A laboratory autosampler has a 4 mm aluminium base plate that carries a needle tower and, in front of it, an oven. This part stiffens the plate between them, one on each side of the centreline. When the needle pushes with 100 N, 86.5 mm in front of the tower's first screws, the plate sees up to 8.7 N m there, shared by the two parts.

The plate has a row of five 4.5 mm holes, 35 mm from the centreline, at 57, 103, 149, 195 and 241 mm behind the rack's axis. Under the plate, a fan duct reaches 30.5 mm from the centreline, the rim of a lead grommet begins at 39.5 mm on one side, and cable ties begin at 42.5 mm. Leads pass 24 mm below the plate. It is dry indoors, and 1,000 are needed a year.

The job is bending stiffness in a narrow, fairly tall space, so the part is a flat bar on edge: 8 mm wide, 20 mm high and 200 mm long. Its second moment is 8 x 20³ / 12 = 5,330 mm⁴. Laid flat, the same bar would give only 850 mm⁴. On the 35 mm line it clears the fan duct and the grommet by 0.5 mm each and the ties by 3.5 mm.

Counting only the 4 mm of width left beside a thread, half of the 8.7 N m gives 4,350 / 267 = 16 MPa, so strength does not matter and aluminium 6061-T6 keeps it light.

The section is a stock size. The bar is sawn to length, then drilled and tapped in a jig. Five M4 threads, 10 mm deep and 46 mm apart, open in the top edge and match the plate's holes, so screws from above draw the bar against the plate along its length.

CAD program (build123d, mm):

```python
"""Chassis rib, centred on the origin: z runs along the bar and +y is up in use, so that FRONT points down."""

from build123d import *

RIB = (8, 20, 200)
RIB_BOLTS = [46 * k for k in range(-2, 3)]
FRONT = (0, -1, 0)
PITCH = {2.5: 0.45, 3: 0.5, 4: 0.7, 6: 1, 8: 1.25}
CUT = Mode.SUBTRACT


def outline(*corners):
    """A sketch through the corners (x, y), or (x, y, radius) where they are rounded."""
    area = sum(a[0] * b[1] - b[0] * a[1] for a, b in zip(corners, corners[1:] + corners[:1]))
    with BuildSketch() as s:
        Polygon(*[c[:2] for c in corners[:: 1 if area > 0 else -1]], align=None)
        for x, y, r in (c for c in corners if len(c) > 2 and c[2]):
            fillet(s.vertices().sort_by_distance((x, y, 0))[0], r)
    return s.sketch


def drilled(at, along, d, depth, **more):
    """A hole; its kind is "through", "blind" (it ends in the drill's point) or "flat"."""
    return dict(at=at, along=along, d=d, depth=depth, kind="through") | more


def tapped(at, along, m, depth, kind="blind", pitch=None):
    pitch = pitch or PITCH[m]
    return drilled(at, along, round(m - pitch, 1) if m > 2.5 else m - pitch, depth + 2 * pitch * (kind != "through"), kind=kind, tap=m, tap_depth=depth, pitch=pitch)


def bore(holes):
    """Cuts the holes of a table into the part in hand."""
    tools = []
    for h in holes:
        r, deep = h["d"] / 2, h["depth"]
        mouth, reach = h.get("tap", h.get("ream", h["d"])) / 2, h.get("tap_depth", h.get("ream_depth", deep))
        sink = h.get("countersink", 0) / 2
        wall = [(sink, 0), (mouth, sink - mouth)] if sink else [(mouth, 0)]
        wall += [(mouth, reach)] + ([(r, reach), (r, deep)] if reach < deep else [])
        section = Plane.XZ * outline((0, 0), *wall, (0, deep + 0.6 * r * (h["kind"] == "blind")))
        tools.append(Plane(h["at"], z_dir=h["along"]) * revolve(section, Axis.Z, mode=Mode.PRIVATE))
    add(tools, mode=CUT)


RIB_HOLES = [tapped((0, RIB[1] / 2, z), FRONT, 4, 10) for z in RIB_BOLTS]

with BuildPart() as p:
    Box(*RIB)
    bore(RIB_HOLES)

result = p.part
```
